To read the angle of a brace's knee joint, a round magnet, 8 mm across and 2.5 mm thick, must turn with the hollow steel knee shaft and stay centred on its axis. The shaft is 25 mm outside with a 21.2 mm bore, 18.4 mm deep and open at the end. The fixed sensor board lies 1.6 mm beyond the shaft's end, and the magnet's face should be 3 mm from it. The steel must not draw the field aside. The inner ring of a 25 mm bearing stands 0.6 mm past the shaft's end, and nothing may rub on it or on the board. Five a year, assembled once.

The holder must be non-magnetic and round, so I turn it from 6061 bar. It keeps 6.6 mm of aluminium and air between the magnet's edge and the steel bore.

A 21.15 mm body, 5 mm long, centres the plug in the shaft and gives the adhesive its area. A 24 mm flange, 0.6 mm thick, rests on the shaft's end and sets the depth. It passes inside the 25 mm bearing bore and ends flush with the ring, 1 mm short of the board.

The magnet is bonded in an 8.1 mm pocket, 2.5 mm deep, at the bottom of a dish 17 mm across and 2 mm deep. That puts its face 3 mm from the board, with only air in front. A 5 mm hole runs through behind it.

CAD program (CadQuery, mm):

```python
"""Magnet plug, round the z axis. The shaft's end is at z = -23.4, with the shaft above it; the sensor board's face is at z = -25."""

import cadquery as cq

LEAD_IN = 0.3
ANGLE_MAGNET = (8, 2.5)  # diameter and thickness; magnetised across
CASE_LEDGE = -17
KNEE_BEARING = (25, 37, 7)
KNEE_SEAT_AT = CASE_LEDGE - KNEE_BEARING[2]
KNEE_HOLLOW = 21.2
KNEE_END = -23.4
KNEE_MAGNET_AT = -22

# flange and plug, with a lead-in at the top
plug = (
    cq.Workplane("XY", origin=(0, 0, KNEE_SEAT_AT))
    .circle((KNEE_BEARING[0] - 1) / 2)
    .extrude(KNEE_END - KNEE_SEAT_AT)
    .faces(">Z").workplane()
    .circle((KNEE_HOLLOW - 0.05) / 2)
    .extrude(5)
    .faces(">Z").chamfer(LEAD_IN)
)

# recess and magnet pocket, from below
plug = (
    plug.faces("<Z").workplane()
    .hole(17, KNEE_MAGNET_AT - KNEE_SEAT_AT)
    .faces("<Z").workplane()
    .hole(ANGLE_MAGNET[0] + 0.1, KNEE_MAGNET_AT + ANGLE_MAGNET[1] - KNEE_SEAT_AT)
)

# lead-in at the pocket's mouth
plug = (
    plug.edges("%CIRCLE")
    .edges(cq.selectors.RadiusNthSelector(0))
    .edges("<Z")
    .chamfer(LEAD_IN)
)

result = plug.faces("<Z").workplane().hole(5)
```
